This pin is the hinge of a sprung suspension arm on a robot's track frame. It spans two side plates and also holds them apart.

Measured from the pin's middle, the same on both sides:

- Side plate: inner face at 34 mm, 5 mm thick, with a 16.03 mm reamed hole.
- The arm's bronze bush: 20 mm bore, from 27 to 33.5 mm. The arm swings by up to 16 degrees.
- On 2 of a robot's 10 pins, a lever's bushes of the same bore also fill 12.2 to 26.5 mm.
- Each plate must be pulled tight against the pin, and must come off from outside with a hand tool.

A bottoming shock loads the pin with up to 7 kN, shared by the two bushes. Mud and water reach it. Production needs 600 a year.

The pin has two jobs, so it has two diameters. The middle is 19.9 mm, which gives the bushes 0.1 mm of running play. At each end it steps down to a 15.97 mm spigot, and the step is the shoulder that sets the plates 68 mm apart.

Each spigot is 4.5 mm long in a 5 mm plate. It ends 0.5 mm below the outer face, so whatever is screwed against the end clamps the plate and not the pin. An M10 thread, 22 mm deep, takes that screw.

Half of the 7 kN passes through each spigot. Around the thread there are still 122 mm² of steel, so the shear is 29 MPa. C45 bar has ample reserve and gives the bronze a firm surface. The running diameter and one spigot are turned in one chucking, which keeps them on one axis. Zinc plating slows rust.

CAD program (FreeCAD, mm):

```python
"""Pivot pin."""

from math import radians, tan

import FreeCAD as App
import Part
from FreeCAD import Vector

EDGE = 0.5  # lead-in chamfers
TAP_DRILL = {3: 2.5, 4: 3.3, 5: 4.2, 6: 5, 8: 6.8, 10: 8.5, 12: 10.2}
PITCH = {3: 0.5, 4: 0.7, 5: 0.8, 6: 1, 8: 1.25, 10: 1.5, 12: 1.75}
SLIP = 0.03  # off a spigot or shaft that is pushed in by hand
PLATE_IN = 34
PIN_D, PIN_SPIGOT, SPIGOT_LONG, PIN_SCREW, PIN_TAP = 20, 16, 4.5, 10, 22
RUNNING = 0.1


def section(points):
    """A section (radius, height) to revolve about Z."""
    corners = [Vector(r, 0, z) for r, z in points]
    return Part.Face(Part.makePolygon(corners + corners[:1]))


def tapped(d, deep):
    """Half the section of a tapped blind hole, as (radius, depth), from its point to its mouth."""
    core, drilled = TAP_DRILL[d] / 2, deep + 3 * PITCH[d]
    return [(0, drilled + core * tan(radians(20))), (core, drilled), (core, deep), (d / 2, deep), (d / 2, 0)]


def spigot(d, shank, half):
    """The end of a pin that enters a plate, from its tip to its shoulder."""
    r, end = (d - SLIP) / 2, half + SPIGOT_LONG
    return [(r - EDGE, end), (r, end - EDGE), (r, half), (shank / 2 - EDGE, half), (shank / 2, half - EDGE)]


PIN_END, PIN_PROFILE = PLATE_IN + SPIGOT_LONG, spigot(PIN_SPIGOT, PIN_D - RUNNING, PLATE_IN)

hole = [(r, PIN_END - deep) for r, deep in tapped(PIN_SCREW, PIN_TAP)]
upper = hole + PIN_PROFILE
lower = [(r, -z) for r, z in reversed(upper)]
pin = section(upper + lower).revolve(Vector(0, 0, 0), Vector(0, 0, 1), 360)

result = pin
Part.show(result)
```
